- First gear of a reduction train, fixed on a brushed motor's shaft.
- Shaft: a nose 3.17 mm h5, 5 mm long, standing on a 5 mm diameter shoulder. The shoulder is the datum for heights.
- Drives a sintered steel wheel of 37 teeth, module 0.5, 20°, shift -0.3, at 12.25 mm centres. The wheel's face lies from 0.7 to 3.7 mm above the shoulder.
- Reduction wanted in this mesh: about 3.1.
- Speed 6,000 rpm in both directions; 0.011 N m at a stall, with frequent starts.
- Runs in grease inside a closed case.
- 50,000 a year.

A reduction of 3.1 from 37 teeth means 12 teeth. So few would be undercut, so they are shifted out by 0.3 module, which also gives exactly 12.25 mm centres.

The root circle is 5.05 mm, leaving 0.95 mm of wall over the nose. There is no room for a key or a grub screw, so the pinion is held by a press fit alone. The bore is ground to 3.154 mm, 0.016 under the nose. The torque is tiny, and a much tighter fit could crack the hardened rim.

At 6,000 rpm these teeth meet most often of all, so the part is hobbed in 16MnCr5 and case-hardened, and its bore is ground afterwards. It is 4 mm wide: seated on the shoulder, it overlaps the wheel by 0.7 mm below and 0.3 mm above. Small countersinks at both ends lead the nose in.

The part in CadQuery (millimetres):

```python
"""Motor pinion."""

import cadquery as cq
from math import acos, cos, degrees, pi, radians, sin, tan

PRESSURE_ANGLE = 20
THINNING = 0.08  # backlash taken off each tooth, in modules
module, teeth, shift, width = 0.5, 12, 0.3, 4
PINION_GRIP = 0.016  # ground H6 bore on the motor's h5 nose: much more would crack the hardened rim
SMALL_LEAD = 0.2


def polar(length, angle):
    return length * cos(radians(angle)), length * sin(radians(angle))


ROTOR_NOSE = 3.17


def toothed():
    """The outline of an involute spur gear with round roots, one tooth on +X."""
    alpha, step = radians(PRESSURE_ANGLE), 360 / teeth
    base = module * teeth / 2 * cos(alpha)
    tip = module * (teeth / 2 + 1 + shift)
    root = module * (teeth / 2 - 1.25 + shift)
    start = max(base, root + 0.25 * module)

    def half_tooth(r):
        rolled = acos(base / r)
        return degrees((pi / 2 + 2 * shift * tan(alpha) - THINNING) / teeth + tan(alpha) - alpha - tan(rolled) + rolled)

    radii = [start + (tip - start) * (k / 4) ** 1.5 for k in range(5)]
    outline = cq.Workplane("XY").moveTo(*polar(start, -half_tooth(start)))
    for k in range(teeth):
        middle = k * step
        rising, falling = ([polar(r, middle + side * half_tooth(r)) for r in radii] for side in (-1, 1))
        outline = (
            outline.spline(rising)
            .threePointArc(polar(tip, middle), falling[-1])
            .spline(falling[::-1])
            .threePointArc(polar(root, middle + step / 2), polar(start, middle + step - half_tooth(start)))
        )
    return outline.close()


bore = ROTOR_NOSE - PINION_GRIP

# the bore, with a lead at both ends
hole = (
    cq.Workplane("XZ")
    .polyline([
        (0, 0),
        (bore / 2 + SMALL_LEAD, 0),
        (bore / 2, SMALL_LEAD),
        (bore / 2, width - SMALL_LEAD),
        (bore / 2 + SMALL_LEAD, width),
        (0, width),
    ])
    .close()
    .revolve(360, (0, 0), (0, 1))
)

result = toothed().extrude(width).cut(hole)
```
